In the hub of a bicycle cradle, an M6 centre bolt with a 10 mm head on 2.1 mm of washers must press this piece on the two 7 mm rails, 29 mm apart, of the front arm; a second pair lies 8.5 mm behind them, and neither pair may spread. Measured from the front of the front rails, a spacer with a 20.6 mm centre hole starts 5.5 mm behind, a plate lies 15.5 mm behind, and a cap closes the hub 8.8 mm in front and at a 32 mm radius; 25 mm below the centre stands a fixed 12 mm collar with its bolt, past which the piece tilts by 10 degrees each way. The bolt pulls with about 4.2 kN, and 40,000 are needed a year.

The cap decides the shape. Washers and head need 8.1 mm of the 8.8 mm in front of the rails, so the bolt can't sit on top of a bridge. I sink its seat to 0.5 mm behind the rails' front and carry the floor down in a 20 mm boss, which passes between the rails and into the spacer's hole.

The bridge is 7 mm thick and 44 mm long, with a groove 1.5 mm deep for each rail. Leaving out the boss, the bolt bends its middle to about 125 MPa; die-cast A380 yields near 160. Flanges 13 mm deep stand 0.4 mm outside the front rails and, because of their draft, 0.7 mm outside the rear ones; they stop 1 mm short of the plate.

At full tilt the collar sweeps 20.7 mm, so the lower edge has a notch 23 mm wide. Everything, the bolt hole included, is cast with draft, so nothing is machined.

CAD program (build123d, mm):

```python
"""Arm holder. A bridge that presses on both rails; its flanges keep them from spreading.

z = 0 is the back of the bridge, 1.5 mm behind the front of the front rails; z points to the front, y up and x along the rails.
"""

from build123d import *

M6 = 6
M6_CLEAR = 6.6
BASE = (Align.CENTER, Align.CENTER, Align.MIN)
ANGLE_BOLT = 25
RAIL_PLAY = 0.3
HOLDER_T, HOLDER_W, HOLDER_NOTCH, BOSS_D, HOLDER_SPOT_D, HOLDER_SEAT = 7, 44, 23, 20, 13.5, 1
FLANGE_T, FLANGE_H, FLANGE_DRAFT = 4.5, 13, 2
GROOVE_R = 3.6
GROOVE_H = 1.5
COLLAR_D = 12
RAIL_D = 7
RAIL_PITCH = 29
ARM_H = RAIL_PITCH + RAIL_D
FLANGE_Y = ARM_H / 2 + RAIL_PLAY


def grooves(floor, length):
    """For both rails, open to the back from their floor, which is given in z."""
    with BuildPart() as part:
        with BuildSketch(Plane.YZ):
            with Locations((0, floor - GROOVE_R)):
                with GridLocations(RAIL_PITCH, 0, 2, 1):
                    Circle(GROOVE_R)
        extrude(amount=length / 2, both=True)
    return part.part


with BuildPart() as part:
    with BuildSketch() as plan:
        Rectangle(HOLDER_W, 2 * (FLANGE_Y + FLANGE_T))
        with Locations((0, -ANGLE_BOLT)):
            Rectangle(HOLDER_NOTCH, COLLAR_D + 3, mode=Mode.SUBTRACT)
        fillet(plan.vertices(), 1.5)
    extrude(amount=HOLDER_T, taper=FLANGE_DRAFT)
    with BuildSketch():
        add(plan.sketch)
        Rectangle(2 * HOLDER_W, 2 * FLANGE_Y, mode=Mode.SUBTRACT)
    extrude(amount=-FLANGE_H, taper=FLANGE_DRAFT)
    with Locations(Rot(X=180)):
        Cone(BOSS_D / 2, BOSS_D / 2 - 0.4, HOLDER_T - HOLDER_SEAT, align=BASE)
    with Locations(Pos(Z=HOLDER_SEAT)):
        Cone(HOLDER_SPOT_D / 2, HOLDER_SPOT_D / 2 + 0.4, HOLDER_T, align=BASE, mode=Mode.SUBTRACT)
        Cone(M6_CLEAR / 2 + 0.4, M6_CLEAR / 2, HOLDER_T, align=(Align.CENTER, Align.CENTER, Align.MAX), mode=Mode.SUBTRACT)
    roots = part.edges().filter_by_position(Axis.Z, -0.01, HOLDER_SEAT + 0.01)
    fillet([e for e in roots if abs(abs(e.center().Y) - FLANGE_Y) < 0.01 or e.is_closed and e.radius > M6], 0.5)
    add(grooves(GROOVE_H, 2 * HOLDER_W), mode=Mode.SUBTRACT)

result = part.part
```
